On the wrist of an air-driven glove, one hose feeds five tubes through a cross pipe. This part closes the assembly from above and holds pipe and hose in place.

Datum: the middle of the pipe's axis; x toward the fingers, y toward the thumb, z up.

- Pipe: 7.4 mm in diameter, y −41.5 to 41.5. Four spigots reach 9.5 mm forward at y = ±11 and ±36. One leaves backward near y = 34.
- Hose: 7 mm outside, axis at x = −10, z = 0. It leaves toward −y from a spigot that ends at y = 0. Tugs mustn't reach that spigot.
- Base tray below: rim at z = 2.6, 49.2 mm wide, rear edge at x = −33.1. It has matching lower supports for pipe and hose.
- Two 2.2 × 9.5 mm thread-forming screws come up through the base at x = −19, y = ±11. Their heads seat at z = −1.6.
- Sleeves brush over it; no sharp edges.
- 20,000 a year.

The pipe is much wider than the tray, so the cover is T-shaped: a 50 × 55 mm box with two wings, 106 mm across. The wings are 19 mm deep and reach 14 mm ahead of the pipe's axis, which hides the four front spigots and the tube ends on them. Their tips slope down by 12 mm to cover the pipe's ends and let a sleeve slide over. Left sharp, the lower outer edges of wings and skirt would catch a sleeve or skin, above all at the wings' tips, where their angle is only 51°. So they are rounded by 0.6 mm, like the wings' upper ones, and the mould parts at the top of that rounding. Only the skirt's upright front ends, tucked in behind the pipe, and the rim of the hose's notch stay square.

It is moulded in ABS with 2.6 mm walls and 1° of draft, and all its inner features stand in the direction of opening. The skirt laps the tray's rim by 1 mm, with 0.3 mm of play at the sides.

Two ribs at y = ±20 hold the pipe down. Two more, at y = −5 and −11, are hollowed to a 6 mm bore and bite the 7 mm hose by 0.5 mm, beyond the end of its spigot. A notch in the side wall lets the hose out. The screw bosses have 1.7 mm pilots, 8.6 mm deep, for 7.9 mm of screw.

The part in CadQuery (millimetres):

```python
"""Manifold cover. The origin is on its top, in the middle of the front edge; the brief's datum, the middle of the pipe's axis, lies at (-14, 0, -10.6)."""

import math
import cadquery as cq

COVER_LENGTH, COVER_WIDTH, COVER_R, COVER_WALL, SKIRT = 50, 55, 4, 2.6, 9
WING_WIDTH, WING_ROOT, WING_TIP, WING_DROP, WING_R = 19, 37.5, 53, 12, 10
WING_CORNER, WING_EDGE = 2.5, 0.6  # roundings of the wings' tips, and of the wings' edges and the skirt's lower edge
MANIFOLD_DEPTH = 18.5
POSTS = [(-33, -11), (-33, 11)]
POST_D = 7.4
SMALL_BOSS_D = 4.8
SMALL_PILOT_D = 1.7
PILOT_FLOOR = 2
PIPE_X = -14
PIPE_Z = -10.6
PIPE_D = 7.4
PIPE_RIB_Y = 20
HOSE_X = -24
JAW_YS = (-5, POSTS[0][1])
JAW_SPAN = (-43, -19)
JAW_BITE = 0.5
POST_JOINT = PIPE_Z  # cover and base meet in the plane of pipe and hose
HOSE_D = 7
DRAFT, PIN_DRAFT = 1, 0.6
PLAY = 0.2
RIB = 1.4


def drafted(diameter, height, draft=PIN_DRAFT):
    """A boss or core pin from its free end at z = 0, widening toward its root at z = height."""
    root = diameter / 2 + height * math.tan(math.radians(draft))
    return cq.Workplane(obj=cq.Solid.makeCone(diameter / 2, root, height))


def pilot(diameter, depth):
    """A cored hole for a thread-forming screw, from its mouth at z = 0; it has that diameter halfway down."""
    return drafted(diameter + depth * math.tan(math.radians(PIN_DRAFT)), depth, -PIN_DRAFT)


def rib(x, y, length, height):
    """A rib along x, from the plane of pipe and hose up to its wider root."""
    spread = 2 * height * math.tan(math.radians(PIN_DRAFT))
    return (
        cq.Workplane("XY", origin=(x, y, POST_JOINT))
        .rect(length, RIB)
        .workplane(offset=height)
        .rect(length + spread, RIB + spread)
        .loft(ruled=True)
    )


def rod(x, z, diameter):
    """A round bar across the whole cover."""
    return cq.Workplane("XZ", origin=(x, 0, z)).circle(diameter / 2).extrude(COVER_WIDTH / 2, both=True)


WING_REAR = cq.Plane(
    origin=(-WING_WIDTH, 0, 0),
    xDir=(0, 1, 0),
    normal=(math.cos(math.radians(DRAFT)), 0, -math.sin(math.radians(DRAFT))),
)


def under_wings(drop=0.0, extra=2.0):
    """All that lies below the top of the wings, lowered by drop; it reaches past their tips, front and rear by extra."""
    slope, reach = WING_DROP / (WING_TIP - WING_ROOT), WING_TIP + extra
    root = WING_ROOT - drop * math.tan(math.atan(slope) / 2)
    tip = -drop - (reach - root) * slope
    floor = tip - MANIFOLD_DEPTH
    section = (
        cq.Sketch()
        .polygon([(-reach, floor), (reach, floor), (reach, tip), (root, -drop), (-root, -drop), (-reach, tip), (-reach, floor)])
        .vertices(">Y")
        .fillet(WING_R - drop)
    )
    return cq.Workplane("YZ", origin=(-WING_WIDTH - extra, 0, 0)).placeSketch(section).extrude(WING_WIDTH + 2 * extra)


def cover_box(inset=0.0):
    """The box behind the wings; it reaches a little way into them."""
    outline = cq.Sketch().rect(COVER_LENGTH, COVER_WIDTH - 2 * inset).vertices().fillet(COVER_R - inset)
    ahead = (
        cq.Workplane(WING_REAR)
        .workplane(offset=2 * WING_EDGE)
        .rect(3 * COVER_WIDTH, 3 * COVER_WIDTH)
        .extrude(COVER_LENGTH)
    )
    body = (
        cq.Workplane("XY", origin=(inset - COVER_LENGTH / 2, 0, -SKIRT))
        .placeSketch(outline)
        .extrude(SKIRT - inset, taper=DRAFT)
        .cut(ahead)
    )
    if not inset:
        body = body.faces(">Z").edges("not >X").fillet(1.2)
        body = body.faces("<Z").edges("not >X").fillet(WING_EDGE)
    return body


def jaws(height):
    """Two ribs across the hose, from the plane of its axis up to their root; one runs through a screw's post."""
    middle, length = sum(JAW_SPAN) / 2, JAW_SPAN[1] - JAW_SPAN[0]
    ribs = rib(middle, JAW_YS[0], length, height).union(rib(middle, JAW_YS[1], length, height))
    return ribs.cut(rod(HOSE_X, POST_JOINT, HOSE_D - 2 * JAW_BITE))


def hose_way():
    """The hose's way out through the side of the box, a notch that is open downward."""
    r = (HOSE_D + PLAY) / 2
    return (
        cq.Workplane("XZ", origin=(HOSE_X, JAW_YS[1] - POST_D, POST_JOINT))
        .moveTo(-r, -HOSE_D)
        .lineTo(-r, 0)
        .threePointArc((0, r), (r, 0))
        .lineTo(r, -HOSE_D)
        .close()
        .extrude(COVER_WIDTH / 4)
    )


behind = cq.Workplane(WING_REAR).rect(3 * COVER_WIDTH, 3 * COVER_WIDTH).extrude(-COVER_LENGTH)
box = cover_box().cut(under_wings(COVER_WALL).cut(behind)).cut(cover_box(COVER_WALL))

# the wings' outline, drawn at its wide lower end
depth = WING_DROP + 2 * COVER_WALL
spread = depth * math.tan(math.radians(DRAFT))
outline = (
    cq.Sketch()
    .rect(WING_WIDTH + 2 * spread, 2 * (WING_TIP + spread))
    .vertices()
    .fillet(WING_CORNER + spread)
)
wings = cq.Workplane("XY", origin=(-WING_WIDTH / 2, 0, -depth)).placeSketch(outline).extrude(depth, taper=DRAFT)

part = under_wings().intersect(wings)
part = part.faces(">Z").edges("|Y").fillet(WING_EDGE)  # it runs on round both tips
part = part.cut(under_wings(COVER_WALL))
part = part.edges("<Z").fillet(WING_EDGE)  # from under the tips it runs on along front and rear
part = part.union(box)

for y in (-PIPE_RIB_Y, PIPE_RIB_Y):  # ribs that hold the pipe down
    part = part.union(rib(PIPE_X, y, PIPE_D + 3.6, -PIPE_Z - COVER_WALL / 2))
part = part.cut(rod(PIPE_X, PIPE_Z, PIPE_D))

part = part.union(jaws(-POST_JOINT - COVER_WALL / 2)).cut(hose_way())

for x, y in POSTS:
    part = part.union(drafted(SMALL_BOSS_D, -POST_JOINT - COVER_WALL / 2).translate((x, y, POST_JOINT)))
for x, y in POSTS:
    part = part.cut(pilot(SMALL_PILOT_D, -POST_JOINT - PILOT_FLOOR).translate((x, y, POST_JOINT)))

result = part
```
